On a robot's flat roof, a housing is wanted round the foot of the sensor mast. It also carries a satellite positioning unit with its antenna bar, under 1 kg together. Datum: roof surface at the robot's middle, y to the rear, in mm.

- Mast: 90 square, centred at y 131, already standing; the housing is lowered over it. Its foot plate is 132 × 108, with bolt heads on top.
- Antenna bar: flat, held by M4 screws at x ±40, y −25 and 30. It must clear a hood in front that rises 145 above the roof.
- Roof fixing: M4 threads at x ±84, y 55 and x ±78, y 160, screwed from above, with sealing washers 9 across and foam washers 13 × 3 under the feet.
- A data lead enters on the right at y 32, z 143, through an M20 gland.
- Room on the roof: y −50 to 197.
- Sun and rain; water must not collect inside. Ten a year.

The load is small and the shape is awkward: leaning walls, a hole for the mast and seats at several levels. At ten a year I print it in PETG, roof down on the bed, with 2.5 mm walls and a 5 mm roof.

It stands 170 mm high, so the antenna bar passes 25 mm above the hood. The base is up to 200 mm wide, for the mast's foot plate and the screw seats beside it, and the walls taper upward. The opening is 94 mm square and leaves 2 mm round the mast for a foam strip.

Four bosses under the roof hold melted-in M4 inserts for the positioning unit, since threads cut in PETG would wear. The right wall leans, so a round boss gives the gland a square seat.

The roof screws stand in notches 10 mm wide that are open outward, on floors 7 mm above the roof. Water runs out of them. Recesses under the feet, 14 mm across and 2 mm deep, squeeze the foam washers by a third. Two slots at the rear edge drain the inside.

The model, in CadQuery:

```python
"""Plinth. Turned a quarter at the end, so that its length lies along the printer's bed."""

import math

import cadquery as cq

CLEAR = {3: 3.4, 4: 4.5, 5: 5.5, 6: 6.6}  # ISO 273 medium
NOTCH_FLOOR = 7
MAST = 90
MAST_Y = 131
MAST_PLAY = 2
PLINTH_H, PLINTH_WALL, PLINTH_ROOF, PLINTH_CORNER = 170, 2.5, 5, 8
PLINTH_TOP, PLINTH_BASE = [(69, -47), (54, 183)], [(100, -45), (87, 194)]
PLINTH_SCREWS = [(84, 55), (78, 160)]
PLINTH_LEAD = (32, 143)
PLINTH_DRAIN = (10, 3)
PLINTH_NOTCH = 10
PLINTH_FOOT = 18
FOOT_SEAL_SEAT = (14, 2)
LEAD_BOSS_X = -72
LEAD_BOSS_T = 9
LEAD_HOLE = 20.4
RTK_SCREWS = [(x, y) for x in (-40, 40) for y in (-25, 30)]
INSERT_D = 5
INSERT_L = 8


def both_sides(points):
    """An outline that is symmetric about x = 0, from its left half."""
    return [*points, *[(-x, *rest) for x, *rest in reversed(points)]]


def outline(points, corner):
    return cq.Sketch().polygon([*points, points[0]]).vertices().fillet(corner).reset()


def inset(points, by):
    """The corners of a convex outline, moved in."""
    smaller = cq.Workplane("XY").polyline(points).close().offset2D(-by, "intersection").vertices().vals()
    corners = [v.toTuple()[:2] for v in smaller]
    return [min(corners, key=lambda c: math.dist(c, p)) for p in points]


def holes(d, places, length=16):
    """Cutters for through holes, along the normal of the workplane."""
    return places.circle(d / 2).extrude(length / 2, both=True)


PLINTH_BOLTS = both_sides(PLINTH_SCREWS)
LEAD_BOSS = cq.Plane(origin=(LEAD_BOSS_X, *PLINTH_LEAD), xDir=(0, 1, 0), normal=(1, 0, 0))


def plinth_body(wall=0):
    base, top = [
        outline(inset(both_sides(half), wall) if wall else both_sides(half), PLINTH_CORNER - wall)
        for half in (PLINTH_BASE, PLINTH_TOP)
    ]
    height = PLINTH_H - (PLINTH_ROOF if wall else 0)
    return cq.Workplane("XY").placeSketch(base, top.moved(cq.Location(cq.Vector(0, 0, height)))).loft(ruled=True)


notches = [(x + PLINTH_FOOT / 2 * (1 if x > 0 else -1), y) for x, y in PLINTH_BOLTS]
room = plinth_body(PLINTH_WALL).cut(
    cq.Workplane("XY").pushPoints(notches).rect(2 * PLINTH_FOOT, PLINTH_FOOT).extrude(PLINTH_H)
)
housing = (
    plinth_body()
    .cut(room)
    .cut(
        cq.Workplane("XY", origin=(0, MAST_Y, PLINTH_H))
        .box(MAST + 2 * MAST_PLAY, MAST + 2 * MAST_PLAY, 4 * PLINTH_ROOF)
    )
    .cut(
        cq.Workplane("XY", origin=(0, 0, NOTCH_FLOOR))
        .pushPoints(notches)
        .rect(PLINTH_FOOT + PLINTH_NOTCH, PLINTH_NOTCH)
        .extrude(PLINTH_H)
    )
    .cut(holes(CLEAR[4], cq.Workplane("XY").pushPoints(PLINTH_BOLTS), 3 * NOTCH_FLOOR))
    .cut(holes(FOOT_SEAL_SEAT[0], cq.Workplane("XY").pushPoints(PLINTH_BOLTS), 2 * FOOT_SEAL_SEAT[1]))
    .union(
        cq.Workplane("XY", origin=(0, 0, PLINTH_H - INSERT_L - 2))
        .pushPoints(RTK_SCREWS)
        .circle(INSERT_D + 1)
        .extrude(INSERT_L)
    )
    .cut(holes(INSERT_D, cq.Workplane("XY", origin=(0, 0, PLINTH_H)).pushPoints(RTK_SCREWS), 3 * INSERT_L))
    .union(cq.Workplane(LEAD_BOSS).circle(LEAD_HOLE / 2 + 5).extrude(LEAD_BOSS_T))
    .cut(holes(LEAD_HOLE, cq.Workplane(LEAD_BOSS), 30))
    .cut(
        cq.Workplane("XY")
        .pushPoints([(side * MAST / 2, PLINTH_BASE[1][1]) for side in (1, -1)])
        .rect(PLINTH_DRAIN[0], 4 * PLINTH_WALL)
        .extrude(PLINTH_DRAIN[1])
    )
)
plinth = housing.rotate((0, 0, 0), (0, 0, 1), 90)

result = plinth
```
